Behind a cabinet's door, 400 V switchgear needs a cover that keeps fingers off while its knobs stay in reach, 200 a year. Taking the control box's near inner wall and the lower edge of its 637 high opening as datum, M5 nuts lie at 31 across, heights 63 and 573, on a face 14.5 behind the box's front, and at 371 across, heights 25, 221, 417 and 613, on a divider's face 1.5 behind the front, whose edge is at 386. Through the cover come three breakers 45 square, at 81, 142 and 203 across and 347 up, one 36 wide and 45 high at 269 and 520, and a 6 mm square shaft at 307 and 153; an earth stud is welded to its back.

The cover must be earthed metal, stiff enough to lean on and cheap to cut, so it is 1.5 mm steel, laser-cut and folded, then powder-coated grey after the stud is welded.

The two rows of nuts lie 13 apart in depth. A double bend at 356 across brings the main face forward to a strip 30 wide, which ends flush with the box's front. The bends also stiffen the long edge.

It is 635 high, 1 less than the opening at top and bottom, and starts 2 from the wall. The windows are 47 × 50 for the three breakers and 38 × 47 for the other, so no gap is over 2.5. The shaft has a 20 hole, which leaves 7 beside its flats, still too little for a 12 mm finger. Six 5.5 holes take the M5 screws.

The model, in OpenSCAD:

```openscad
/* Box cover, placed as in the cabinet: x runs out toward the door, y across and z up.
   The box's near inner wall is at y = 36, its opening's lower edge at z = 1257 and its front at x = 1168. */

$fn = 96;
eps = 0.1;

FRAME_T = 3;
POST_W = 30;
INNER_Y = POST_W + FRAME_T;
CLEAR5 = 5.5;
BOX_X = [1040, 1168];
BOX_Z = [1205, 1946];
FASCIA = 52;
BOX_Y = INNER_Y + FRAME_T;
OPENING = [BOX_Z[0] + FASCIA, BOX_Z[1] - FASCIA];
COVER_X = 1155;
COVER_T = 1.5;
DIVIDER_Y = 422;
COVER_STEP_Y = 392;
COVER_SCREWS = [for (i = [0:3]) [407, 1282 + 196 * i]];
CLEAT_SCREWS = [for (z = [1320, 1830]) [BOX_Y + 31, z]];
ISOLATOR = [343, 1410];
BREAKER = [305, 1777];
STARTER_Y = [117, 178, 239];
STARTER_Z = 1604;

front = BOX_X[1];
bottom = OPENING[0] + 1;
top = OPENING[1] - 1;

// Quarter bend from angle a to angle b, both ends included
function bend(centre, r, a, b, steps = $fn / 4) =
    [for (i = [0:steps]) let (t = a + (b - a) * i / steps) centre + r * [cos(t), sin(t)]];

module cover() {
    panel_bend = [COVER_X + COVER_T, COVER_STEP_Y - COVER_T];
    front_bend = [front - 2 * COVER_T, COVER_STEP_Y + 2 * COVER_T];

    translate([0, 0, bottom])
        linear_extrude(top - bottom)
            polygon(concat(
                [[COVER_X, BOX_Y + 2]],
                bend(panel_bend, COVER_T, 180, 90),
                bend(front_bend, 2 * COVER_T, -90, 0),
                [[front, DIVIDER_Y], [front - COVER_T, DIVIDER_Y]],
                bend(front_bend, COVER_T, 0, -90),
                bend(panel_bend, 2 * COVER_T, 90, 180),
                [[COVER_X - COVER_T, BOX_Y + 2]]
            ));
}

// Openings as seen from the door, drawn in y and z
module openings() {
    for (p = concat(COVER_SCREWS, CLEAT_SCREWS))
        translate(p) circle(d = CLEAR5);
    translate(ISOLATOR) circle(d = 20);
    for (y = STARTER_Y)
        translate([y, STARTER_Z]) square([47, 50], center = true);
    translate(BREAKER) square([38, 47], center = true);
}

difference() {
    cover();
    translate([COVER_X - COVER_T - eps, 0, 0])
        rotate([90, 0, 90])
            linear_extrude(front - COVER_X + COVER_T + 2 * eps)
                openings();
}
```
